A worm reducer with a hollow hub is pushed onto the end of a shaft and has to be kept there. One piece is needed between the retaining screw and the hub, 30 a year.

- Hub: 50 mm outside, bore 35 mm, flat end face.
- The shaft ends 10.4 mm inside the hub's face and has an M10 thread in its middle, 22 mm long.
- Screw: M10 x 35, head 16 mm across.
- The screw draws the hub against a bearing ring at its other end, with up to 5 kN. Torque passes through a key and not through this piece.
- It turns with the shaft at 50 rpm, and nothing may stand out past the hub's edge.

The screw's head is 16 mm across and the hub's bore 35 mm, so an ordinary washer would fall into the bore. This one is a disc of 48 mm. It bears on the hub's face from 35 to 48 mm, an area of 847 mm², so 5 kN press it with 6 MPa. It also stays 1 mm inside the hub's edge as it turns.

Between the head and the bore's rim the disc spans nearly 10 mm unsupported, hence the thickness of 6.35 mm. The shaft's end lies 10.4 mm deeper, so the disc can't touch it and the full force goes into the hub. The screw still finds 35 - 6.35 - 10.4 = 18 mm of thread.

The hole is 11 mm. Nothing here needs a turned fit, so disc and hole are laser cut from S235 plate and zinc plated.

CAD program (CadQuery, mm):

```python
"""Hub washer."""

import cadquery as cq

T6 = 6.35
HUB_WASHER_D, HUB_WASHER_HOLE_D = 48, 11

result = (
    cq.Workplane("XY")
    .circle(HUB_WASHER_D / 2)
    .circle(HUB_WASHER_HOLE_D / 2)
    .extrude(T6)
)
```
